- This gear takes turning from a string coupler and hands it to a sliding gear on the same axis, or lets that gear go.
- Datum: the front face of the module's rear plate, z = 0, forward positive, in mm.
- Coupler: module 0.4, 24 teeth, centres 9.6 apart, teeth from z = 0.3 to 3.3. Ratio 1:1. Up to 150 N at the pitch circle.
- Fixed post: a 3 mm journal from z = −0.2 to 3.8. The stock ball bearing is 3 × 7 × 2, 130 N static.
- Round the post the plate has a recess, 8.2 across and 0.9 deep.
- Sliding gear: its rear face stands at z = 5.7 when free and 4.5 when coupled, and can be shaped to match. Coupling must work from any angle, and still hold at half stroke. The full load always turns one way.
- 30 a year; greased, indoors.

Tooth load settles the bearings first: 150 N / cos 20° = 160 N is too much for one of 130 N, so two sit side by side and take 80 N each. Together they are 4 mm long, more than the 3 mm of teeth. A 7.9 mm collar therefore dips into the plate's recess, with a 0.4 mm lip behind the bearings.

The seat leaves about 0.8 mm of steel under the tooth roots. The blank is turned from 16MnCr5, its dogs milled and its 24 teeth hobbed. It is then case-hardened for the flanks, and the bearing seat is ground.

Eight dogs, 1.1 mm high, stand on a ring from 7.2 to 8.4 mm across. Their loaded flanks are upright, so the load doesn't push them apart. Their backs slope at 45° to a land of 0.1 mm, which lets them find their way in. With equal dogs opposite, they overlap 1.0 mm when coupled and 0.4 mm at half stroke, and clear by 0.2 mm when free.

The model, in CadQuery:

```python
"""Idler. Here z = 0 is the rear plate's rear face, 3.5 behind the brief's datum; forward is positive in both."""

import math
import cadquery as cq

R683 = (3, 7, 2)
GRIPPING = 0.008
GEAR_SEAT_D = R683[1] - GRIPPING
FRONT_Z = 14.5
MODULE = 0.4
DOG_TEETH = 24
BACKLASH = 0.04
GEAR_Z, GEAR_W = 3.8, 3  # level with the coupler's teeth; the wound strings put up to 150 N on the teeth, 1350 MPa on their case-hardened flanks
GEAR_LIP_D = 6
DOG_D = 8.4
DOG_BORE = 7.2
DOGS = 8
DOG_HIGH = 1.1
DOG_LAND = 0.1
IDLER_BEARING_Z = 3.3
IDLER_COLLAR_D = 7.9
GEAR_LIP = 0.4


def polar(radius, angle):
    return radius * math.cos(math.radians(angle)), radius * math.sin(math.radians(angle))


def at_z(z):
    return cq.Workplane("XY", origin=(0, 0, z))


def turned(*profile):
    """A body of revolution about Z from points (diameter, z)."""
    points = [(d / 2, z) for d, z in profile]
    return cq.Workplane("XZ").polyline(points).close().revolve(360, (0, 0, 0), (0, 1, 0))


def seat(d, depth, lead_in):
    """A seat down from z = 0, with its lead-in."""
    return turned((0, 0), (d + 2 * lead_in, 0), (d, -lead_in), (d, -depth), (0, -depth))


def teeth(plane, module, count):
    """An involute gear's outline, with a tooth on +X."""
    pitch_r = module * count / 2
    base_r, tip_r, root_r = pitch_r * math.cos(math.radians(20)), pitch_r + module, pitch_r - 1.25 * module

    def involute(r):
        a = math.acos(min(base_r / r, 1))
        return math.degrees(math.tan(a) - a)

    def half(r):
        return math.degrees((math.pi * module - BACKLASH) / 4 / pitch_r) + involute(pitch_r) - involute(r)

    outline = plane.moveTo(*polar(root_r, -half(root_r)))
    for k in range(count):
        a = 360 * k / count
        if k:
            outline = outline.lineTo(*polar(root_r, a - half(root_r)))
        outline = (
            outline.threePointArc(polar(pitch_r, a - half(pitch_r)), polar(tip_r, a - half(tip_r)))
            .lineTo(*polar(tip_r, a + half(tip_r)))
            .threePointArc(polar(pitch_r, a + half(pitch_r)), polar(root_r, a + half(root_r)))
        )
    return outline.close()


GEAR_END = GEAR_Z + GEAR_W


def pointed_dogs():
    """They stand on z = 0. The wound strings always press the upright flanks together; the sloping backs lead them in."""
    dog = (
        cq.Workplane("YZ")
        .polyline([(0, 0), (0, DOG_HIGH), (-DOG_LAND, DOG_HIGH), (-DOG_LAND - DOG_HIGH, 0)])
        .close()
        .extrude(DOG_D)
        .intersect(ring(DOG_BORE, DOG_D, 0, DOG_HIGH))
    )
    return [dog.rotate((0, 0, 0), (0, 0, 1), 360 * k / DOGS) for k in range(DOGS)]


SEAT_EDGE = (DOG_BORE - GEAR_SEAT_D) / 2


def ring(inside, outside, z0, z1):
    return turned((inside, z0), (outside, z0), (outside, z1), (inside, z1))


idler = (
    teeth(at_z(GEAR_Z), MODULE, DOG_TEETH)
    .extrude(GEAR_W)
    .union(at_z(GEAR_Z).circle(IDLER_COLLAR_D / 2).extrude(IDLER_BEARING_Z - GEAR_LIP - GEAR_Z))
    .cut(seat(GEAR_SEAT_D, GEAR_END - IDLER_BEARING_Z, SEAT_EDGE).translate((0, 0, GEAR_END)))
)
for dog in pointed_dogs():
    idler = idler.union(dog.translate((0, 0, GEAR_END)))
idler = idler.cut(at_z(0).circle(GEAR_LIP_D / 2).extrude(FRONT_Z))

result = idler
```
